Please design the turning member of a quarter-turn vacuum valve. It must seal without grease and come out for cleaning.

From the valve's centre, with the axis front to back: the housing is 18.0 mm long with a 12.0 mm through bore, open at both ends. Ports of 5 mm enter from above and below at the centre, their inner edges rounded to 0.2 mm, and the bore widens to 13 mm at its back end to lead the rings in. A front O-ring already sits in the housing, 6.9 mm ahead, and seals on a 12 mm shaft. You seal the back and the lower port. Stocked FKM rings have a 1.5 mm cord and bores of 6 or 9.5 mm.

A 2 mm pin stands 3 mm out of the back face, 6.5 mm to the right, seen from the front, and 6.5 mm below the axis; use it to stop both ends of the turn. A standard 12 mm circlip is available. Behind, a lever with a 10.2 mm D-socket, flat 3.1 mm from the axis and 7 mm deep, is held by an M3 × 8 screw through 3 mm of floor and washer.

Torque reaches 0.5 N m. Water, ethanol, 121 °C steam. Yearly need: 4,000.

Steam and bare sealing faces call for stainless 316, turned from bar and then cross-drilled and milled. The shaft is 11.92 mm, which leaves 0.08 mm of play in the bore.

A 5 mm cross hole opens the valve. A quarter turn from it, a saddle groove for the 6 mm ring is cut round a 3.8 mm radius, wide enough to enclose the port. The back ring's groove is 9.5 mm in diameter, 6.9 mm behind centre. Both leave 1.25 mm for a 1.5 mm cord, a 17% squeeze. The saddle groove is 2.5 mm wide, so the ring can swell in steam, and 0.85 mm of land remains between the two grooves.

An 18 mm collar bears behind the housing and the circlip in front, so the plug comes out backwards. A flat 5.5 mm from the axis cuts the collar and meets the pin's side at both ends of 90°. The 10 mm spigot has a flat at 3 mm to drive the lever, and an M3 thread 7 mm deep for the 5 mm of screw that reaches it.

The model, in CadQuery:

```python
"""Valve plug, drawn open: the origin is the valve's centre, z points to the back and y down."""

import math
import cadquery as cq

DRILL_POINT = 118
BODY_W = 18
PLUG_D, PLUG_TIP, PLUG_CHAMFER = 12, 12.5, 0.5
PASSAGE = 5
PLUG_PLAY = 0.08
END_PLAY = 0.05
RING_GROOVE = 2
RING_BORE, RING_AT = 9.5, 6.9  # two O-rings round the plug seal to the room: the back one lies in the plug
PORT_RING_R = 3.8
PORT_GROOVE = 2.5  # its groove has a round floor, and is wider than the others to leave the ring room in the autoclave
CIRCLIP_GROOVE = 11.5
CIRCLIP_SLOT = 1.1
COLLAR_D, COLLAR_T = 18, 4.5
STOP_D = 2
STOP_AT = 6.5
COLLAR_FLAT = STOP_AT - STOP_D / 2  # meets the stop pin at both ends of a quarter turn
SPIGOT_D, SPIGOT_L, SPIGOT_FLAT = 10, 7.5, 3
SCREW_D = 3
SCREW_CORE = 2.5
SCREW_TAPPED = 7
SCREW_DRILLED = 9
COLLAR_AT = BODY_W / 2 + END_PLAY
PLUG_END = COLLAR_AT + COLLAR_T + SPIGOT_L
PLUG_GROOVES = [(CIRCLIP_GROOVE, CIRCLIP_SLOT, -(BODY_W + CIRCLIP_SLOT) / 2), (RING_BORE, RING_GROOVE, RING_AT)]


def tan(degrees):
    return math.tan(math.radians(degrees))


def turned(points, z=0):
    """A solid of revolution about z from corners (r, z)."""
    return cq.Workplane("XZ", origin=(0, 0, z)).polyline(points).close().revolve(360, (0, 0, 0), (0, 1, 0))


def plug_profile():
    """(r, z) from the nose to the collar."""
    r = (PLUG_D - PLUG_PLAY) / 2
    return [(r - PLUG_CHAMFER, -PLUG_TIP), (r, PLUG_CHAMFER - PLUG_TIP), (r, COLLAR_AT), (COLLAR_D / 2, COLLAR_AT)]


PLUG_SIDE = cq.Plane((0, 0, 0), (0, 0, 1), (-1, 0, 0))  # the side that faces down when the valve is shut


def saddle(steps=24):
    """The way of the ball cutter's middle along the port ring's groove, as points on PLUG_SIDE: a circle that is draped over the plug."""
    groove = (RING_BORE + PORT_GROOVE) / 2
    plan = [(PORT_RING_R * math.cos(2 * math.pi * k / steps), PORT_RING_R * math.sin(2 * math.pi * k / steps)) for k in range(steps)]
    return [(x, y, math.sqrt(groove**2 - y**2)) for x, y in plan]


def draped(cord, wall):
    """The groove that a ball cutter leaves on its way once round the saddle."""
    path = cq.Workplane(PLUG_SIDE).spline(saddle(), periodic=True)
    start = cq.Plane(path.val().startPoint(), (0, 0, -1), path.val().tangentAt(0))
    r = cord / 2
    return (
        cq.Workplane(start)
        .moveTo(r, 0)
        .lineTo(r, wall)
        .lineTo(-r, wall)
        .lineTo(-r, 0)
        .threePointArc((0, -r), (r, 0))
        .close()
        .sweep(path, auxSpine=path.translate((-cord, 0, 0)), transition="transformed")
    )


back = COLLAR_AT + COLLAR_T
plug = turned([(0, -PLUG_TIP), *plug_profile(), (COLLAR_D / 2, back), (SPIGOT_D / 2, back), (SPIGOT_D / 2, PLUG_END - PLUG_CHAMFER),
               (SPIGOT_D / 2 - PLUG_CHAMFER, PLUG_END), (0, PLUG_END)])
for d, width, middle in PLUG_GROOVES:
    plug = plug.cut(cq.Workplane("XY", origin=(0, 0, middle)).circle(PLUG_D).circle(d / 2).extrude(width / 2, both=True))
for y, z in [(COLLAR_FLAT, COLLAR_AT), (SPIGOT_FLAT, back)]:  # stop flat, and the flat that drives the plug
    plug = plug.cut(cq.Workplane("XY", origin=(0, y, z)).box(COLLAR_D, COLLAR_D, PLUG_END, centered=(True, False, False)))
plug = plug.cut(cq.Workplane("XZ").circle(PASSAGE / 2).extrude(COLLAR_D / 2, both=True))
plug = plug.cut(draped(PORT_GROOVE, wall=PORT_GROOVE))  # groove of the port ring
plug = plug.cut(turned([(0, 0), (SCREW_D / 2, 0), (SCREW_D / 2, -SCREW_TAPPED), (SCREW_CORE / 2, -SCREW_TAPPED),
                        (SCREW_CORE / 2, -SCREW_DRILLED), (0, -SCREW_DRILLED - SCREW_CORE / 2 / tan(DRILL_POINT / 2))], z=PLUG_END))

result = plug
```
